The head of a pipette stand turns slowly by hand on a bright 10 mm h9 steel spindle, and needs a bearing at each end of its plastic tube, so 20,000 a year. The tube is 17.2 mm across outside and bored 13 mm. A still steel washer, 10.1 mm in bore and 16 mm across, faces the tube's end at 1.5 mm distance, and the bearing runs on it with 25 N, and briefly 40 N. Sideways it takes 20 N. It runs dry, gets washed, and must stay in the tube when the head is lifted off.

Slow, dry running on steel with washing suits acetal, which needs no grease and takes up little water. One flanged shape does both jobs: the sleeve takes the side load and the flange the thrust.

The sleeve is 13.1 mm across for a 13 mm bore, so it stays put by its press fit. At 6 mm long it sees 20 / (10 × 6) = 0.33 MPa. The bore is 10.25 mm; even if the press closes it by the full 0.1 mm, 0.15 mm of play is left on the spindle.

The flange is 1.5 mm thick to meet the washer, and 20 mm across, so the washer's edge never runs off it. 25 N on about 100 mm² is 0.25 MPa. Injection moulding suits the near-even wall, parted at the flange so that no line crosses a running face. Chamfers of 0.5 mm ease the press and the spindle's entry.

The part in CadQuery (millimetres):

```python
"""Bush. Pressed into the hub up to its flange, which runs on a thrust washer"""

import cadquery as cq

LEAD_IN = 0.5
SPINDLE_D = 10
RUNNING_PLAY, BUSH_PRESS = 0.25, 0.1
SEAT_D, BUSH_L, FLANGE_D, FLANGE_T = 13, 6, 20, 1.5

bush = (
    cq.Workplane("XY")
    .circle(FLANGE_D / 2)
    .extrude(-FLANGE_T)
    .faces(">Z")
    .workplane()
    .circle((SEAT_D + BUSH_PRESS) / 2)
    .extrude(BUSH_L)
    .faces(">Z")
    .workplane()
    .hole(SPINDLE_D + RUNNING_PLAY)
)
bush = bush.faces(">Z").edges().chamfer(LEAD_IN)
bush = bush.faces("<Z").edges(cq.selectors.RadiusNthSelector(0)).chamfer(LEAD_IN)

result = bush
```
